The condenser of a microscope is raised by turning it in a fixed sleeve, and one small part must both follow the sleeve's spiral slot and serve as the fingertip's handle. It screws into an M3 thread, 6 mm deep, in the condenser's side, 17.5 mm from the axis; the sleeve around it is about 2.4 mm thick, and its slot is 4 mm wide and climbs 40 mm a turn. The pin travels 48 degrees of it, from the slot's lower end up to where the condenser's shoulder meets the sleeve. It goes in from outside, after the condenser is in place. Pupils push it hard against the slot's end, taken as 20 N at its tip, it is wiped with ethanol, and each of the 20,000 microscopes built in a year has one.

Brass C360 turns quickly, slides well on the aluminium slot, and is nickel plated for fingers and ethanol. The whole pin is round and comes off the bar in one turning.

The 3.6 mm shank runs in the slot with 0.4 mm of play. It is larger than the M3 thread, so its shoulder seats on the condenser and sets how far the pin stands out. A 2.3 mm relief behind the shoulder lets the thread run out and the shoulder close fully.

The pin stands 10 mm out from the condenser, which leaves about 7.6 mm outside the sleeve for a fingertip. A 4.5 mm head with a tapered end gives it something to hold, also when screwing it in.

If neither slot nor shoulder helped, 20 N at the tip would put 20 x 11 = 220 N mm on the 2.3 mm neck: 220 / 1.19 = 185 MPa, which half-hard brass can carry.

CAD program (build123d, mm):

```python
"""Spiral pin."""

from math import acos, sin, tan
from build123d import *

ADD = Mode.ADD
CUT = Mode.SUBTRACT
SPIRAL_PIN = 3.6


def outline(corners):
    """A face from corners (x, y) or (x, y, radius)."""
    if sum(a[0] * b[1] - b[0] * a[1] for a, b in zip(corners, corners[1:] + corners[:1])) < 0:
        corners = corners[::-1]
    marks = []
    for before, here, after in zip(corners[-1:] + corners[:-1], corners, corners[1:] + corners[:1]):
        at = Vector(here[:2])
        a, b = (Vector(before[:2]) - at).normalized(), (Vector(after[:2]) - at).normalized()
        r, half = here[2] if len(here) > 2 else 0, acos(a.dot(b)) / 2
        marks.append((at + a * r / tan(half), at + (a + b).normalized() * (r / sin(half) - r), at + b * r / tan(half)) if r else (at, None, at))
    edges = []
    for (start, middle, end), following in zip(marks, marks[1:] + marks[:1]):
        edges += [Edge.make_three_point_arc(start, middle, end)] if middle is not None else []
        edges.append(Edge.make_line(end, following[0]))
    return Face(Wire(edges))


def revolved(profile):
    """Corners (diameter, height) or (diameter, height, radius), turned about z."""
    return Solid.revolve(outline([(d / 2, *rest) for d, *rest in profile]).moved(Plane.XZ.location), 360, Axis.Z)


def spin(profile, at=Location(), mode=ADD):
    add(revolved(profile).moved(at), mode=mode)


def around(solid, count, mode=CUT, step=None, first=0):
    add([solid.rotate(Axis.Z, first + k * (step or 360 / count)) for k in range(count)], mode=mode)


SPIRAL_PIN_PROFILE = [(2.5, 10), (4.5, 9), (4.5, 7), (SPIRAL_PIN, 6), (SPIRAL_PIN, 0), (2.3, 0), (2.3, -1.1), (3, -1.1), (3, -4.2), (2.4, -4.5)]
outside = SPIRAL_PIN_PROFILE
inside = None
knurl = None

with BuildPart() as part:
    spin(outside + (inside[::-1] if inside else [(0, outside[-1][1]), (0, outside[0][1])]))
    if knurl:
        d, low, high, lines = knurl
        around(Solid.extrude(outline([(d / 2 - 0.25, 0), (d / 2 + 0.1, -0.35), (d / 2 + 0.1, 0.35)]), (0, 0, high - low)).moved(Pos(0, 0, low)), lines)

result = part.part
```
